A drone's motor sends three 3 mm leads down through the roof of the pod that houses its speed controller, and water must not follow them. The roof is 2.5 mm thick and has a round-ended slot 16 x 6.6 mm, in which the leads stand in a row, 4.6 mm apart, the middle one at the slot's centre. Their 5 mm plugs go through the bare slot first; cooling air enters through a 3 mm gap above the roof, which should stay open, and the leads do not move in service. Yearly need: 300.

Since the plugs pass the empty slot first, the seal has to go on afterwards, round leads that already have their ends. Three slits, one from each hole to the same long edge, let it open like a comb and close again.

EPDM sheet, laser-cut, stands up to weather and needs no mould. The outline is 16.4 x 7 mm, 0.4 mm over the slot each way, so it is held by its own squeeze. That squeeze also shuts the slits.

These leads stay still, so the holes are 3 mm, the leads' own size, with no play. The 4.6 mm spacing leaves 1.6 mm of rubber between holes.

The sheet is 3 mm thick in a 2.5 mm roof. Set flush below, it stands 0.5 mm proud above, and leaves 2.5 mm of the air gap.

CAD program (FreeCAD, mm):

```python
"""Phase grommet. Closes the pod's roof round the motor's leads."""

import FreeCAD as App
import Part
from FreeCAD import Vector

GROMMET_SLIT = 0.15  # grommets are slit, and go round leads that have their plugs on
SEAL_T = 3
SEAL_GRIP = 0.4
PHASE_SLOT = (16, 6.6)
PHASE_D = 3
PHASE_PITCH = 4.6

r = (PHASE_SLOT[1] + SEAL_GRIP) / 2
end = (PHASE_SLOT[0] + SEAL_GRIP) / 2
c = end - r  # centre of the slot's round ends

outline = Part.Wire([
    Part.LineSegment(Vector(r, -c, 0), Vector(r, c, 0)).toShape(),
    Part.Arc(Vector(r, c, 0), Vector(0, end, 0), Vector(-r, c, 0)).toShape(),
    Part.LineSegment(Vector(-r, c, 0), Vector(-r, -c, 0)).toShape(),
    Part.Arc(Vector(-r, -c, 0), Vector(0, -end, 0), Vector(r, -c, 0)).toShape(),
])
grommet = Part.Face(outline).extrude(Vector(0, 0, SEAL_T))

for y in (-PHASE_PITCH, 0, PHASE_PITCH):
    grommet = grommet.cut(Part.makeCylinder(PHASE_D / 2, SEAL_T, Vector(0, y, 0)))
    grommet = grommet.cut(
        Part.makeBox(PHASE_SLOT[1], GROMMET_SLIT, SEAL_T, Vector(0, y - GROMMET_SLIT / 2, 0))
    )

result = grommet
Part.show(result)
```
